- Holds socket strips and leads out of sight under a desk, behind two drawers. The user reaches it from below.
- Datum: centre of the desk, at the top's underside; y toward the rear.
- It hangs from four wooden rails, 22 mm wide, at x = ±14 and ±437, running front to back. Their undersides are 45 mm down, with holes for 4 mm screws at y = 124 and 290.
- Drawers reach back to y = 64; the rear apron's inner face is at y = 369. Nothing may hang lower than 75 mm down.
- Behind each drawer, centred at x = ±225.5: a strip 350 × 60 mm, 65 mm high with plugs in, goes in and out complete.
- Its 40 × 50 mm mains plug must pass to the floor behind.
- Load: 30 N; chargers get warm.
- Yearly need: 1,000.

Steel sheet, 1.2 mm DC01, stands warm chargers and needs no tool at this volume: it is laser-cut, brushed to round its edges, folded and powder-coated. The section is a hat, 140 mm wide and 30 mm deep, which fills the height allowed. Its flanges screw to the rails through 8 × 5 mm slots, which take up folding tolerance.

A closed front wall would leave only 45 mm to pass a 65 mm strip. So the front is cut away behind each drawer, 390 mm wide. A folded kerb, 3.6 mm high with the floor's sheet and so 2.4 mm above the floor, keeps the strip in and leaves 71 mm above it. Between drawer and kerb, 93 mm is free for lifting the strip in.

The rear wall stays whole. Over it, 45 mm is open for the plug, and 60 mm remains between the flange and the apron for it to drop through. Flange edges are hemmed, because hands reach in blind. The cut ends of the front wall and flange, at both sides of each opening, have no hem and lie only 20 mm from the ends of the strip: left as the laser cuts them, they could cut a hand. So all cut edges are deburred and rounded to at least 0.3 mm, on both faces of the sheet. A brushing machine does this on the flat blank, before folding, while it reaches every edge; the powder also covers a rounded edge better than a sharp one. Four pairs of slots in the floor take cable ties, which relieve the leads.

CAD program (FreeCAD, mm):

```python
"""Cable tray. A hat section with hemmed flanges, its front cut away between the dividers, which are the brief's wooden rails; the floor's underside is on z = 0.

The origin lies 207 mm behind the brief's datum and 75 mm below it.

All cut edges are deburred and rounded to at least 0.3 mm, on both faces of the flat blank, before folding; this rounding isn't modelled.
"""

import FreeCAD as App
import Part
from FreeCAD import Vector

apron_h = 75
notch_w, notch_h, post_w = 401, 45, 50
drawer_x = (post_w + notch_w) / 2
drawer_xs = (-drawer_x, drawer_x)
divider_t = 22
divider_h = notch_h
divider_xs = [x + side * (notch_w + divider_t) / 2 for x in drawer_xs for side in (-1, 1)]
tray_l, tray_w, tray_h, tray_flange = 2 * divider_xs[-1] + divider_t, 140, apron_h - divider_h, 32
tray_t, tray_bend_r, tray_corner_r = 1.2, 1.5, 2
hem_l, hem_r = 8, tray_t / 2
tray_screw_ys = (-83, 83)
screw_slot = (8, 5)
mouth_l, kerb_y, kerb_relief = 390, -50, 3  # an open mouth behind each drawer, with a hemmed kerb
tie_slot, tie_xs, tie_ys = (10, 3), (-100, 100), (44, 56)  # cable ties relieve the leads
tie_slots = [(x + along, y) for x in drawer_xs for along in tie_xs for y in tie_ys]

wall, edge = tray_w / 2, tray_w / 2 + tray_flange - hem_l


def hem(length):
    outer_r = hem_r + tray_t
    bend = hem_l - outer_r
    x = -length / 2
    upper = [Vector(x, bend, outer_r), Vector(x, 0, outer_r), Vector(x, 0, hem_r), Vector(x, bend, hem_r)]
    lower = [Vector(x, bend, -hem_r), Vector(x, 0, -hem_r), Vector(x, 0, -outer_r), Vector(x, bend, -outer_r)]
    profile = Part.Wire([
        Part.makePolygon(upper),
        Part.Arc(upper[-1], Vector(x, hem_l - tray_t, 0), lower[0]).toShape(),
        Part.makePolygon(lower),
        Part.Arc(lower[-1], Vector(x, hem_l, 0), upper[0]).toShape(),
    ])
    return Part.Face(profile).extrude(Vector(length, 0, 0))


def slot(length, width):
    r = width / 2
    c = length / 2 - r
    outline = Part.Wire([
        Part.LineSegment(Vector(-c, -r, 0), Vector(c, -r, 0)).toShape(),
        Part.Arc(Vector(c, -r, 0), Vector(c + r, 0, 0), Vector(c, r, 0)).toShape(),
        Part.LineSegment(Vector(c, r, 0), Vector(-c, r, 0)).toShape(),
        Part.Arc(Vector(-c, r, 0), Vector(-c - r, 0, 0), Vector(-c, -r, 0)).toShape(),
    ])
    return Part.Face(outline).extrude(Vector(0, 0, tray_h))


# half of the hat section, then its mirror image
section = [(0, 0), (wall, 0), (wall, tray_h - tray_t), (edge, tray_h - tray_t), (edge, tray_h),
           (wall - tray_t, tray_h), (wall - tray_t, tray_t), (0, tray_t), (0, 0)]
profile = Part.makePolygon([Vector(-tray_l / 2, y, z) for y, z in section])
tray = Part.Face(profile).extrude(Vector(tray_l, 0, 0))
for (y, z), radius in (((wall, 0), tray_bend_r + tray_t), ((wall - tray_t, tray_t), tray_bend_r),
                       ((wall, tray_h - tray_t), tray_bend_r), ((wall - tray_t, tray_h), tray_bend_r + tray_t)):
    corner = min(tray.Edges, key=lambda e: e.CenterOfMass.distanceToPoint(Vector(0, y, z)))
    tray = tray.makeFillet(radius, [corner])
tray = tray.fuse(hem(tray_l).translated(Vector(0, edge, tray_h - tray_t - hem_r)))
tray = tray.fuse(tray.mirror(Vector(0, 0, 0), Vector(0, 1, 0))).removeSplitter()

# mouths, with a round relief at each end of the kerb
mouth_x, relief_r = mouth_l / 2, kerb_relief / 2
kerb_x = mouth_x - kerb_relief
outline = Part.Wire([
    Part.makePolygon([Vector(-mouth_x, 0, 0), Vector(-mouth_x, -tray_w, 0),
                      Vector(mouth_x, -tray_w, 0), Vector(mouth_x, 0, 0)]),
    Part.Arc(Vector(mouth_x, 0, 0), Vector(mouth_x - relief_r, relief_r, 0), Vector(kerb_x, 0, 0)).toShape(),
    Part.LineSegment(Vector(kerb_x, 0, 0), Vector(-kerb_x, 0, 0)).toShape(),
    Part.Arc(Vector(-kerb_x, 0, 0), Vector(-mouth_x + relief_r, relief_r, 0), Vector(-mouth_x, 0, 0)).toShape(),
])
mouth = Part.Face(outline).extrude(Vector(0, 0, tray_h))
kerb = hem(2 * kerb_x).rotated(Vector(0, 0, 0), Vector(1, 0, 0), 180)
for x in drawer_xs:
    tray = tray.cut(mouth.translated(Vector(x, kerb_y + hem_l, 0)))
    tray = tray.fuse(kerb.translated(Vector(x, kerb_y + hem_l, tray_t + hem_r)))
tray = tray.removeSplitter()

# corners of the hems' free edges
corners = [
    e for e in tray.Edges
    if isinstance(e.Curve, Part.Line) and abs(e.Curve.Direction.z) > 0.99
    and e.Length < 2 * tray_t and e.CenterOfMass.z > tray_t
]
tray = tray.makeFillet(tray_corner_r, corners)

ties = [slot(*tie_slot).translated(Vector(x, y, 0)) for x, y in tie_slots]
screws = [
    slot(*screw_slot).rotated(Vector(0, 0, 0), Vector(0, 0, 1), 90).translated(Vector(x, y, 0))
    for x in divider_xs for y in tray_screw_ys
]
tray = tray.cut(ties + screws)

result = tray
Part.show(result)
```
